A toy robot wears this head, which carries its solar panel facing up. Datum: middle of the rim's front, y rearward, z up, mm. The panel is 25 wide, 40 long and 2.6 thick, centred at y 27.4, on two 5 x 20 x 1 adhesive pads. Two solder joints, 1.9 high, hang under it at x ±2.5, y 29. Its two 0.6 mm leads end at a 7 mm motor that is already soldered on and must get through the head. The face below offers 3.4 mm pegs, 4.6 tall, at x ±10, y 21, on ledges from z 2.8 to 4.8 whose inner ends are at x ±5.8, and horns at x ±13.4, y 6.8 to 19 and 23 to 35, up to z 11.1. A child may press with 30 N at y 21 or at the brow, y 5. It must come off by hand. Yearly need: 100,000.

The horns fix the roof: its underside is at z 11.2 and the tray's floor at 12.4. The tray is 25.4 x 40.4 mm, 0.2 mm clear of the panel all round. A 12.6 x 9 mm window under the solder joints gives them room and lets the 7 mm motor through.

Two bosses with 3.5 mm bores take the pegs and land on the ledges, so a push at y 21 goes down beside the pegs as well as through the horns. The strips between the windows are only 1.2 mm thick, and 30 N on them has to be tested. Two spring hooks catch under the ledges' inner ends, with ramped backs so that the head pulls off. A notched bar at y 36.4 grips the leads, so that a tug doesn't reach the solder. A notch 1.2 mm wide is just what two 0.6 mm leads fill side by side, and wouldn't grip; in one of 1 mm they would slip past each other. So it is 0.5 mm wide and pinches the leads one above the other, by 0.1 mm each; its height of 1.5 mm has room for both.

It is an ABS moulding with walls of about 1.3 mm. Left solid above the roof's underside, the brow would be up to 4 mm thick and the side rims behind y 36 up to 3.8 mm; they would sink on the outside and slow the moulding. So brow and rims are cored from below, between the ribs at y 21 and 37. The outer walls there are about 1.3 mm thick and the tray's 1 to 1.2 mm, or 0.8 mm behind y 38, where no horn bears. At y 25 to 36 the cores reach z 16 and taper to 0.5 mm, with up to 2 mm above them. Webs of up to 2.2 mm stay over the ribs, and the corners and the rear rim, too narrow for a core, stay up to about 2.7 mm thick; these may still sink a little. The cored brow bears the push at y 5: between the horns, 26.8 mm apart, 30 N bends it with 30 x 26.8 / 4 = 201 N mm, and its front wall alone, 1.3 mm thick and 14 mm high, then sees about 5 N/mm², where ABS yields at about 40. Blades through the tray's floor form the hooks, which avoids slides.

The part in CadQuery (millimetres):

```python
"""Head shell."""

import math
import cadquery as cq

WALL, THIN_WALL = 1.2, 1.1
DRAFT = 1  # degrees
FINE_DRAFT = 0.6  # on ribs, bosses and teeth
SHUT_OFF = 3.2  # on windows in which the halves of a mould shut on each other
SLIP = 0.1  # pegs and seats that only locate
FLOAT = 0.2  # end float
LEAD = 0.3  # lead-in chamfers
LAND = 2.9  # the parallel length of a peg or socket; the rest is drafted
EDGE = 0.6  # rounding of the crown's edge
HOOK, HOOK_BACK, HOOK_NOSE = 0.9, 0.6, 1.9  # spring fingers: the barb's reach, the rise of its back, its length
LEAD_SLIT = 0.5  # pinches the 0.6 mm leads, one above the other
HEAD_ROWS = [(-1.5, -0.1, 3.3, 17.1, 19, 15.8, 50.6), (9, 1.2, 4.3, 16.6, 18.7, 15.4, 50.2), (19, 4.2, 6.6, 15.2, 18.2, 14.8, 49.6)]  # height, front, front corner and its half width, widest, rear half width, rear
HEAD_WIDEST, HEAD_REAR_BOW, HEAD_CORNER = 15, 1.3, 1.2  # Y of the widest place; bow of the rear wall; corner radius
HEAD_CREASE, HEAD_FACET = (18.7, 9.5), 24  # where the upper side facets begin, and their lean
HEAD_TOP = 15.2
HEAD_CROWN = [(-2, HEAD_TOP), (22, HEAD_TOP), (25, 18, 0.7), (52, 14.8)]
HEAD_RIM = [(-2, 0), (17.8, 0), (19, 1), (20.2, 0), (22.5, -0.6), (25.5, 1.4), (33, 2), (40, 7.4), (52, 6.8)]
PANEL = (25, 40, 1.4)
PANEL_Y = 27.4
TRAY_FLOOR = 12.4
HEAD_WINDOWS = [(13.3, 20.6, 8.8), (22, 2.8, 2.6), (30.5, 12.6, 9), (42.4, 12.6, 9.2)]  # Y, width, length
SOCKET_AT, SOCKET_Z, FACE_PEG_D, FACE_PEG_LENGTH = (10, 21), 4.8, 3.4, 4.6
HEAD_HOOK = (2.8, 1.4)  # width at the barb, thickness at the root
LEAD_CLIP = (36.4, 3.6, 1.5)  # takes the leads under the cross bar: Y, width, height
BALL_JAW, BALL_SEAT = (2.7, 22, 6, 5.6), (2.6, 5.4, 1.2)  # X, Y, length, tip; width, height, corner
HEAD_RIBS = [((14.8, 21), 6, WALL, 7), ((7.3, 38), 1.4, 4, 5.4), ((7.3, 44), WALL, 9.8, 8.2), ((12, 37), 9, WALL, 8.6)]  # centre, width, length, lower edge
EYE_AT, EYE_R, EYE_DEPTH = (27.4, 13.4), 3, 0.25
GROOVE_WIDTH, GROOVE = 1, [(18.1, -1), (17.6, 13), (20, 13), (20, -1)]
NICK_FRONT, NICK_SIDE = [(-5, 13.6), (5, 13.6), (8, 16), (-8, 16)], [(1, 13.7), (5, 14.4), (8, 14.6), (8, 16), (1, 16)]
# Cores of brow and rims: centre, width, length, top. They lie between the ribs; the room's form trims their outer sides, and CORE_CROWN their tops.
RIM_CORES = [((3.3, 4.1), 5.8, 4.2, 12.9), ((9.6, 4.1), 5.2, 4.2, 18), ((15.35, 13.35), 2.9, 12.9, 18), ((15.3, 29), 3, 14, 18), ((14.8, 42), 2.6, 8, 18)]
CORE_CROWN = [(-2, 13.8), (22.5, 13.8), (24.8, 16), (36, 16), (52, 13.8)]
FACE_LEDGE = (5, 2)
FACE_LEDGE_END = 5.8


def outline(points, radius=0):
    """A closed sketch. A third number at a point bows the edge that leaves it by that sagitta."""
    path = cq.Workplane("XY").moveTo(*points[0][:2])
    for a, b in zip(points, [*points[1:], points[0]]):
        path = path.sagittaArc(b[:2], a[2]) if len(a) > 2 else path.lineTo(*b[:2])
    sketch = cq.Sketch().face(path.close().val())
    return sketch.vertices().fillet(radius).reset() if radius else sketch


def oblong(width, height, radius=0):
    sketch = cq.Sketch().rect(width, height)
    return sketch.vertices().fillet(radius).reset() if radius else sketch


def prism(at, width, length, z0, z1, angle=DRAFT, radius=0):
    """An oblong at z0, narrowing toward z1 by the draft angle, or widening if that is negative."""
    if angle < 0:
        grow = abs(z1 - z0) * math.tan(math.radians(-angle))
        return prism(at, width + 2 * grow, length + 2 * grow, z1, z0, -angle, radius + grow if radius else 0)
    root = cq.Plane((*at, z0), (1, 0, 0), (0, 0, z1 - z0))
    return cq.Workplane(root).placeSketch(oblong(width, length, radius)).extrude(abs(z1 - z0), taper=angle)


def across(shape, x0, x1):
    """A side view (Y, Z), drawn out along X."""
    return cq.Workplane("YZ", origin=(x0, 0, 0)).placeSketch(shape).extrude(x1 - x0)


def along(shape, y0, y1):
    """A front view (X, Z), drawn out along Y."""
    return cq.Workplane("XZ", origin=(0, y0, 0)).placeSketch(shape).extrude(y0 - y1)


def boss(at, d, z0, z1, draft=FINE_DRAFT, mouth=0, land=0):
    """A round boss, d across at z0 and narrowing toward z1. mouth: a flare at z0; land: a parallel length at z0."""
    way, length = math.copysign(1, z1 - z0), abs(z1 - z0)
    end = d / 2 - (length - land) * math.tan(math.radians(draft))
    root = [(d / 2 + mouth, z0), (d / 2, z0 + way * mouth)] if mouth else [(d / 2, z0)]
    if land:
        root.append((d / 2, z0 + way * land))
    profile = cq.Workplane("XZ", origin=(*at, 0)).polyline([(0, z0), *root, (end, z1), (0, z1)]).close()
    return profile.revolve(360, (0, 0, 0), (0, 1, 0))


def socket(at, d, z0, z1, land=LAND):
    """A hole with a parallel land, entered at z0."""
    return boss(at, d, z0, z1, mouth=LEAD, land=land)


def placed(shape, at, angle):
    return shape.rotate((0, 0, 0), (0, 0, 1), angle).translate((*at, 0))


def blade_window(start, length, width, tip, back):
    """The room of a blade of the mould. Its face at X = start forms a prong, and the other three lean to shut on steel."""
    window = prism((start + length / 2, 0), length, width, tip, back, -SHUT_OFF)
    return window.intersect(prism((start + 2 * length, 0), 4 * length, 4 * width, tip, back, -FINE_DRAFT))


def hook(root, ledge, width, thick):
    """A spring finger that hangs from z = root beside an edge at X = 0, and catches under it at z = ledge. It widens from its barb to its root."""
    tip, crest = ledge - HOOK_NOSE, ledge - HOOK_BACK
    face = -SLIP - (root - crest) * math.tan(math.radians(FINE_DRAFT))
    finger = along(outline([(face, root), (-SLIP, ledge), (HOOK - SLIP, crest), (HOOK - SLIP, crest - FLOAT), (-LEAD, tip), (-SLIP - THIN_WALL, tip), (face - thick, root)]), -2 * width, 2 * width)
    return finger.intersect(prism((0, 0), 4 * thick, width + 2 * (root - crest) * math.tan(math.radians(SHUT_OFF)), root, tip, SHUT_OFF))


def hook_window(ledge, back, width):
    """The window by which a blade of the mould reaches the hook's barb."""
    return blade_window(-SLIP, THIN_WALL, width, ledge - HOOK_BACK, back)


def head_body(wall=0):
    """The shell's outer form before rim and crown are cut, or with a wall its room."""
    sections = []
    for z, front, corner_y, corner, widest, back, rear in HEAD_ROWS:
        rear_y, bow = rear - HEAD_REAR_BOW - wall, corner_y - front
        right = [(corner - wall, corner_y + wall * 0.9), (widest - wall, HEAD_WIDEST), (back - wall, rear_y)]
        plan = [right[0], (*right[1], -0.6), (*right[2], -HEAD_REAR_BOW), (-right[2][0], rear_y, -0.6), (-right[1][0], HEAD_WIDEST), (-right[0][0], right[0][1], -bow + wall * 0.1)]
        sections.append(outline(plan, HEAD_CORNER if not wall else 0.5).moved(cq.Location((0, 0, z))))
    x, z = HEAD_CREASE[0] - wall * 1.1, HEAD_CREASE[1]
    lean = 12 * math.tan(math.radians(HEAD_FACET))
    body = cq.Workplane("XY").placeSketch(*sections).loft()
    return body.intersect(along(outline([(x + lean, z - 12), (x - lean, z + 12), (lean - x, z + 12), (-x - lean, z - 12)]), -5, 55))


def on_facet(side):
    """The plane of an upper side facet: X runs up the facet, and the origin is the eye."""
    lean = math.radians(HEAD_FACET)
    x = HEAD_CREASE[0] - (EYE_AT[1] - HEAD_CREASE[1]) * math.tan(lean)
    return cq.Plane((side * x, *EYE_AT), (-side * math.sin(lean), 0, math.cos(lean)), (side * math.cos(lean), 0, math.sin(lean)))


def under_roof():
    """What the room is cut to: the space under the roof, and the cores that rise from it into brow and rims."""
    space = prism((0, PANEL_Y), 60, 60, -2, TRAY_FLOOR - WALL, 0)
    for (x, y), width, length, top in RIM_CORES:
        for side in (1, -1):
            space = space.union(prism((side * x, y), width, length, TRAY_FLOOR - WALL, top, radius=0.4))
    return space.intersect(across(outline([*CORE_CROWN, (52, -3), (-2, -3)]), -25, 25))


def head_hook(side, shape):
    """At the inner end of a face's ledge."""
    return placed(shape, (side * FACE_LEDGE_END, SOCKET_AT[1]), 90 - side * 90)


def head_hook_window(side):
    return head_hook(side, hook_window(SOCKET_Z - FACE_LEDGE[1], TRAY_FLOOR, HEAD_HOOK[0]))


roof = TRAY_FLOOR - WALL
head = head_body().intersect(across(outline([*HEAD_CROWN, (52, -3), (-2, -3)], 1.2), -25, 25))
# the crown's outer edge; the edges between its faces run along X
head = (
    head.faces()
    .filter(lambda f: f.Center().z > HEAD_TOP - 1 and abs(f.normalAt().x) < 0.01 and f.normalAt().z > 0.5)
    .edges("not |X")
    .fillet(EDGE)
)
head = head.cut(head_body(WALL + 0.1).intersect(under_roof()))
head = head.cut(across(outline([*HEAD_RIM, (52, -3), (-2, -3)]), -25, 25))
# the panel's tray and its windows
head = head.cut(prism((0, PANEL_Y), PANEL[0] + 2 * FLOAT, PANEL[1] + 2 * FLOAT, TRAY_FLOOR, 20, -DRAFT, 0.4))
for y, width, length in HEAD_WINDOWS:
    head = head.cut(prism((0, y), width, length, roof, TRAY_FLOOR, 0, 0.4))
# the nick over the snout
head = head.cut(across(outline(NICK_SIDE), -10, 10).intersect(along(outline(NICK_FRONT), 0, 10)))
for side in (1, -1):
    # eye seat, and the groove under it
    eye = cq.Workplane(on_facet(side)).workplane(offset=0.5).polygon(5, 2 * (EYE_R + 0.5))
    head = head.cut(eye.extrude(-0.5 - EYE_DEPTH, combine=False, taper=45))
    head = head.cut(along(outline([(side * x, z) for x, z in GROOVE]), EYE_AT[0] - GROOVE_WIDTH / 2, EYE_AT[0] + GROOVE_WIDTH / 2))
    # sockets and hooks for the face; the other posts hold the head in the kit's other builds, on a ball post or a dinosaur's neck
    at = (side * SOCKET_AT[0], SOCKET_AT[1])
    head = head.union(boss(at, FACE_PEG_D + SLIP + 2 * WALL, roof, SOCKET_Z))
    for (x, y), width, length, edge in HEAD_RIBS:
        head = head.union(prism((side * x, y), width, length, roof, edge, FINE_DRAFT))
    head = head.cut(socket(at, FACE_PEG_D + SLIP, SOCKET_Z, SOCKET_Z + FACE_PEG_LENGTH + WALL))
    head = head.cut(head_hook_window(side))
    head = head.union(head_hook(side, hook(roof, SOCKET_Z - FACE_LEDGE[1], *HEAD_HOOK)))
    head = head.union(prism((side * BALL_JAW[0], BALL_JAW[1]), WALL, BALL_JAW[2], roof, BALL_JAW[3], FINE_DRAFT))
seat = oblong(*BALL_SEAT).moved(cq.Location((BALL_JAW[1], BALL_JAW[3], 0)))
head = head.cut(across(seat, -BALL_JAW[0] - WALL, BALL_JAW[0] + WALL))
head = head.union(prism((0, LEAD_CLIP[0]), LEAD_CLIP[1], WALL, roof, roof - LEAD_CLIP[2], FINE_DRAFT))
head = head.cut(prism((0, LEAD_CLIP[0]), LEAD_SLIT, 2 * WALL, roof - LEAD_CLIP[2], roof, 0))

result = head
```
